Design the holder that keeps a drone's arm folded in the van. Each aircraft has four, so 4000 a year.

Datum: the fixed arm's axis, x outward, y toward the fold pivot, which stands upright at (0, 35). The outer arm swings 132° about it. It brings along a ribbed nylon sleeve, about 58.6 mm across its ribs and tapering by 0.6° a side, thinner toward the arm's far end. Folded, grip it near (-21.7, 111.4), where its axis points at 132°.

Your seat is a flat at y 26.5, with M4 threads at x -66 and x -38.

The holder must also end the swing. It should keep hold up to 120 N at the sleeve, yet let go by hand with under 50 N at the motor, 380 mm from the pivot. Someone may push there with 100 N. No tools, no loose parts; outdoors, with dust and chemicals.

A snap fit does this in one piece. PA6-GF30 is springy and stiff enough, and moulding forms jaws, stem and foot together.

The jaws wrap 228° round the sleeve. Their mouth is about 51.4 mm wide, so each jaw springs some 3.5 mm as the ribs pass. They are 5 mm thick and narrow from 32 mm at the root to 12 mm at the tips, which spreads the bending. Lips flared by 25° guide the sleeve in. The bore is 56.3 mm at its narrow end, smaller than the ribs, so the jaws stay pressed and don't rattle. I estimate a hold of 140 N, to be tested. The grip is 71 mm from the pivot, so that is 140 x 71 / 380 = 26 N at the motor, plus friction.

A push of 100 N there becomes 535 N at the clip. The stem takes it as an I-section, 18 mm wide at its foot and 14 mm high, with a 3.5 mm web. Two screws hold the 42 mm long foot.

CAD program (build123d, mm):

```python
"""Parking clip."""

import math
from typing import NamedTuple
from build123d import *

X, Y, Z = Vector(1, 0, 0), Vector(0, 1, 0), Vector(0, 0, 1)
SIDES = (1, -1)
CORNERS = ((1, 1), (-1, 1), (-1, -1), (1, -1))
DRAFT = 1
RIB_DRAFT = 0.6
DRILL_POINT = 118
CLEAR = {3: 3.4, 4: 4.5, 5: 5.5}
PIVOT_Y = 35
FOLD = 132
HINGE_SCREWS_X = (-66, -38)
CLIP_X, CLIP_KNEE, CLIP_FOOT, CLIP_STEM = -52, 80, (42, 4, 16), 18
CLIP_PAD, CLIP_WEB = 26.5, 3.5
JAW_T, JAW_W, JAW_TIP, JAW_WRAP, JAW_BORE, JAW_PRESS = 5, 32, 12, 228, 56.3, 1
JAW_FLARE, JAW_LIP = 25, (14, 3.5)
JAW_SHIFT, JAW_CORE = 3, (16, 0.8)  # toward the middle of the sleeve; the flute: across, deep


def sin(angle):
    return math.sin(math.radians(angle))


def cos(angle):
    return math.cos(math.radians(angle))


def tan(angle):
    return math.tan(math.radians(angle))


JAW_REACH = PIVOT_Y - CLIP_X * sin(FOLD) + (CLIP_KNEE - PIVOT_Y) * cos(FOLD)
JAW = Pos(CLIP_X, CLIP_KNEE) * Rot(0, 0, FOLD - 90) * Pos(JAW_REACH, JAW_SHIFT)  # on the folded arm's axis, open toward x
JAW_SEAT = JAW * Pos(-JAW_PRESS, 0)


class Bore(NamedTuple):
    """A drilled hole: depth is that of the full diameter, and the drill's point follows."""

    at: Vector
    along: Vector
    d: float
    depth: float
    mouth: float = 0
    reamed: bool = False
    thread: float = 0
    pitch: float = 0
    thread_depth: float = 0


def spot(place, x=0, y=0, z=0):
    return (place * Pos(x, y, z)).position


def heading(place, way):
    return spot(place, *way) - place.position


def facing(at, way):
    return Plane(Vector(at), z_dir=way).location


def four(x, y):
    return [(i * x, j * y) for i, j in CORNERS]


def mirrored(half):
    return [*half, *((-x, y) for x, y in reversed(half) if x)]


def outline(points, radius=0, inset=0):
    if sum(a[0] * b[1] - a[1] * b[0] for a, b in zip(points, [*points[1:], points[0]])) < 0:
        points = points[::-1]
    with BuildSketch() as flat:
        Polygon(*points, align=None)
        if inset:
            offset(amount=-inset, kind=Kind.INTERSECTION)
        if radius:
            fillet(flat.vertices(), radius)
    return flat.sketch


def oblong(length, width, radius=0, x=0, y=0):
    return outline([(x + u, y + v) for u, v in four(length / 2, width / 2)], radius)


def level(z, way=1):
    """The sketch plane at that height, looking up or down."""
    return Plane((0, 0, z), X, Z * way)


def turned(profile, place=Pos(), mode=Mode.ADD):
    """Revolves (diameter, z) points about the z axis of place."""
    revolve(place * (Plane.XZ * outline([(d / 2, z) for d, z in profile])), Axis(place.position, heading(place, Z)), mode=mode)


def peg(at, way, d, length, draft=DRAFT, mode=Mode.ADD):
    """A round boss or cored hole that is d across at its start and widens along way."""
    turned([(0, 0), (d, 0), (d + 2 * length * tan(draft), length), (0, length)], facing(at, way), mode)


def drill(holes):
    for hole in holes:
        first = hole.thread or hole.d
        mouth = [(hole.mouth + 2, -1), (first, (hole.mouth - first) / 2)] if hole.mouth else [(first, 0)]
        thread = [(first, hole.thread_depth), (hole.d, hole.thread_depth)] if hole.thread else []
        point = hole.depth + hole.d / 2 / tan(DRILL_POINT / 2)
        turned([(0, mouth[0][1]), *mouth, *thread, (hole.d, hole.depth), (0, point)], facing(hole.at, hole.along), Mode.SUBTRACT)


CLIP_HOLES = [Bore(Vector(x, CLIP_PAD, 0), Y, CLEAR[4], CLIP_FOOT[1]) for x in HINGE_SCREWS_X]


def jaw_mouth(along, out=0):
    """A point of the upper jaw's lead-in, from its narrowest place."""
    x, z = -JAW_BORE / 2 * cos(JAW_WRAP / 2), JAW_BORE / 2 * sin(JAW_WRAP / 2)
    return x + along * cos(JAW_FLARE) - out * sin(JAW_FLARE), z + along * sin(JAW_FLARE) + out * cos(JAW_FLARE)


def jaw_room(length):
    """The seat and lead-in between the jaws, drafted as the sleeve is, and the flute that cores out their root."""
    mouth = [jaw_mouth(0), jaw_mouth(2 * JAW_LIP[0])]
    with BuildPart() as room:
        peg((0, JAW_W / 2, 0), -Y, JAW_BORE, length, RIB_DRAFT)
        peg((JAW_CORE[0] / 2 - JAW_CORE[1] - JAW_BORE / 2, JAW_W / 2, 0), -Y, JAW_CORE[0], length, RIB_DRAFT)
        extrude(Plane((0, JAW_W / 2, 0), X, -Y) * outline([(0, 0), *mouth, *((x, -z) for x, z in reversed(mouth))]), length, taper=-RIB_DRAFT)
    return room.part


def parking_clip_blank():
    """Its jaws spring 3.4 each to let the sleeve by, a strain of 0.8%, and stay pressed on it. They hold 140 N, which is 1.7 g on the folded arm,
    and yield to 30 N at the pod. A push of 100 N there makes 40 MPa in the stem."""
    (length, thick, high), back = CLIP_FOOT, -(JAW_BORE + JAW_T) / 2
    inner, outer = CLIP_X - CLIP_STEM / 2, CLIP_X + CLIP_STEM / 2

    def stem(reach, foot):
        ends = [tuple(spot(JAW_SEAT, reach, side * (CLIP_STEM / 2 + 2) - JAW_SHIFT / 2))[:2] for side in SIDES]
        return [(inner, foot), (inner, CLIP_KNEE + 4), *ends, (outer, CLIP_KNEE - 12), (outer, foot)]

    with BuildPart() as jaws:
        Cylinder(JAW_BORE / 2 + JAW_T, JAW_W, rotation=(90, 0, 0))
        for way in (Y, -Y):
            extrude(Plane((0, 0, 0), X, way) * outline([jaw_mouth(0), jaw_mouth(JAW_LIP[0]), jaw_mouth(*JAW_LIP), jaw_mouth(0, JAW_LIP[1])]), JAW_W / 2, both=True)
        extrude(Rot(0, 0, 90) * outline(mirrored([(JAW_TIP / 2, -JAW_BORE / 2), (JAW_W / 2, JAW_BORE / 2 - JAW_T), (JAW_W / 2, JAW_BORE)])), JAW_BORE, both=True, taper=DRAFT, mode=Mode.INTERSECT)
        add(jaw_room(JAW_W), mode=Mode.SUBTRACT)
    with BuildPart() as clip:
        extrude(oblong(length, thick + 2, 1, CLIP_X, CLIP_PAD + thick / 2 - 1), high / 2, both=True, taper=RIB_DRAFT)
        extrude(outline(stem(back, CLIP_PAD + 1)), high / 2 - 1, both=True, taper=DRAFT)
        for side in SIDES:
            extrude(level(side * CLIP_WEB / 2) * outline(stem(back + 2, CLIP_PAD + thick - CLIP_WEB), 1.5, CLIP_WEB), side * high / 2, taper=-2 * DRAFT, mode=Mode.SUBTRACT)
        split(bisect_by=Plane.XZ.offset(-CLIP_PAD), keep=Keep.BOTTOM)
        add(JAW_SEAT * jaws.part)
    return clip.part


blank = parking_clip_blank()
holes = CLIP_HOLES

with BuildPart() as piece:
    add(blank)
    drill(holes)

result = piece.part
```
